This door closes the far side of a robot's electrical cabinet. x is forward from mid length, y outward from the centreline, z from the floor.

The opening lies between panel steps at x = ±285, above a cover ending at z = 213 and below a deck at 687. At the hinge end a chassis beam, from x = -283 to -271, reaches out under the door to y = 282.5; its top is at z = 214. The door's sheet face lies at y = 284.1; thin trims go on outside. On the lock side it shuts against a face at y = 260.4.

Two lift-off hinges have pins at x = -274, y = 277.5, z = 300 and 600. Their frame halves reach in with webs 12 high, and the door swings 110°. A 19 mm cam lock sits at x = 204, z = 455. A safety switch at x = 268, z = 600 ends at y = 281.4 and must sense steel within 4 mm.

The door carries a scanner 56 square, centred at x = 0, z = 584, on a bracket of 4.8 mm sheet astride the opening's lower edge; together under 1 kg. People will lean on it. 100 a year.

The switch wants steel, and people lean on the door, so it is a shallow pan of 1.52 mm DC01: laser cut, bent on the brake and powder coated. It measures 562 x 471 mm, leaving 4 mm at each side and 2 below, but only 1 over the beam.

The folded edges give the stiffness. Top and bottom are 16 mm deep. The lock side is 23.7, so its edge lands on the shut face and acts as the stop. The switch then faces the door's own sheet across 1.2 mm. The hinge side is 14 deep and broken by 18 mm gaps at both hinges, where the 12 mm webs pass.

The scanner's opening is 68 mm wide and runs from z = 546 to 616. That leaves 6 mm to each side of the scanner and about 10 below it for the bracket's bend. The lock's hole is 19.2 mm. Hinge halves and bracket are welded on before coating, so they need no screws through the door.

The part in build123d (millimetres):

```python
"""Far door, drawn lying on its outer face: x is the brief's x, y is its height z above the floor,
and z runs inward from the sheet's face at the brief's y = 284.1."""

from math import radians, sin, tan
from types import SimpleNamespace as Sizes
from build123d import *

BRACKET = 4.76
SHEET = 1.52
TRIM = 0.91
TUBE = 31.75
WIDTH = 570
SIDE = WIDTH / 2
PANEL_LOW = 215
PANEL_TOP = 686
DOOR_X = 281
RAIL_Y = 243
POST_X = 268
FRAME_Y = RAIL_Y + TUBE / 2
LOCK_X = 204
LOCK_Z = 455
BUTTON_HOLE = 19.2
HINGE = Sizes(x=-274, y=277.5, heights=(300, 600), screw_x=-POST_X, screw_z=22, leaf=5)
GUARD = Sizes(half=33, low=538, shelf=556, top=614, reach=328, screw_x=25, screw_z=544, foot=468, scanner_y=302)
Z = Vector(0, 0, 1)
CUT = Mode.SUBTRACT


def outline(points, plane=Plane.XY):
    """A face inside the corners (u, v); a third number rounds that corner."""
    corners, edges, ends = [Vector(p[0], p[1]) for p in points], [], []
    for k, (corner, point) in enumerate(zip(corners, points)):
        radius = point[2] if len(point) > 2 else 0
        back, on = ((corners[n % len(corners)] - corner).normalized() for n in (k - 1, k + 1))
        half = radians(back.get_angle(on)) / 2
        start, stop = (corner + way * (radius / tan(half)) for way in (back, on))
        ends.append((start, stop))
        if radius:
            edges.append(Edge.make_three_point_arc(start, corner + (back + on).normalized() * (radius / sin(half) - radius), stop))
    edges += [Edge.make_line(a[1], b[0]) for a, b in zip(ends, ends[1:] + ends[:1]) if (a[1] - b[0]).length > 1e-6]
    face = Face(Wire.combine(edges)[0])
    return plane * (face if face.normal_at().Z > 0 else -face)


def rectangle(u0, u1, v0, v1, radius=0, plane=Plane.XY):
    return outline([(u0, v0, radius), (u1, v0, radius), (u1, v1, radius), (u0, v1, radius)], plane)


def inset(path, distance):
    """An open path moved to its left, with the radii of its corners."""
    out = []
    for k, p in enumerate(path):
        legs = [Vector(b[0] - a[0], b[1] - a[1]).normalized() for a, b in zip(path[max(k - 1, 0):k + 1], path[max(k, 1):k + 2])]
        first, last = Z.cross(legs[0]), Z.cross(legs[-1])
        shift = (first + last) * (distance / (1 + first.dot(last)))
        radius = p[2] - distance * (1 if first.cross(last).Z > 0 else -1) if len(p) > 2 and len(legs) > 1 else 0
        out.append((p[0] + shift.X, p[1] + shift.Y, radius))
    return out


def strip(path, thickness, plane=Plane.XY):
    """The section of bent sheet that lies to the left of a path."""
    return outline(inset(path, 0) + inset(path, thickness)[::-1], plane)


def level(z):
    return Plane.XY.offset(z)


def section(points):
    """Half the section of a round piece, as (radius, z)."""
    return outline(points, Plane.XZ)


def block(x0, x1, y0, y1, z0, z1, radius=0, mode=Mode.ADD):
    extrude(rectangle(x0, x1, y0, y1, radius, level(z0)), z1 - z0, mode=mode)


def cutter(places, points, mode=CUT):
    """A round feature of that half section at each place."""
    shape = Solid.revolve(section(points), 360, Axis.Z)
    add([shape.moved(place) for place in places], mode=mode)


def rods(places, d, low, high, mode=Mode.ADD):
    cutter(places, [(0, low), (d / 2, low), (d / 2, high), (0, high)], mode)


def holes(places, d, depth):
    rods(places, d, -depth, 1, CUT)


def flange(start, stop, height, thickness):
    """A leg bent up along an edge of a sheet that lies on z = 0; the sheet lies left of the edge."""
    along = Vector(stop) - Vector(start)
    plane = Plane(Vector(start), x_dir=along.normalized().cross(Z), z_dir=-along)
    bend = strip([(0, 0), (2 * thickness, 0, 2 * thickness), (2 * thickness, height)], thickness, plane)
    extrude(bend, along.length, dir=along.normalized())


SKIN_Y, REBATE_Y = SIDE - TRIM, FRAME_Y + SHEET
DOOR_FLAT = DOOR_X - 2 * SHEET


def scanner_opening():
    block(-GUARD.half - 1, GUARD.half + 1, GUARD.shelf - 2 * BRACKET - 0.5, GUARD.top + 2, -1, 3, 2, CUT)


side = 1

low, high = PANEL_LOW + 2 * SHEET, PANEL_TOP - 2 * SHEET
breaks = [low, *(z + d for z in HINGE.heights for d in (-9, 9)), high]
with BuildPart() as door:
    block(-DOOR_FLAT, DOOR_FLAT, low, high, 0, SHEET)
    flange((DOOR_FLAT, low), (DOOR_FLAT, high), SKIN_Y - REBATE_Y, SHEET)
    flange((-DOOR_FLAT, low), (DOOR_FLAT, low), 16, SHEET)
    flange((DOOR_FLAT, high), (-DOOR_FLAT, high), 16, SHEET)
    for start, stop in zip(breaks[::2], breaks[1::2]):
        flange((-DOOR_FLAT, stop), (-DOOR_FLAT, start), 14, SHEET)
    scanner_opening()
    holes([Pos(LOCK_X, LOCK_Z, SHEET)], BUTTON_HOLE, SHEET)
    if side < 0:
        mirror(about=Plane.YZ, mode=Mode.REPLACE)

result = door.part
```
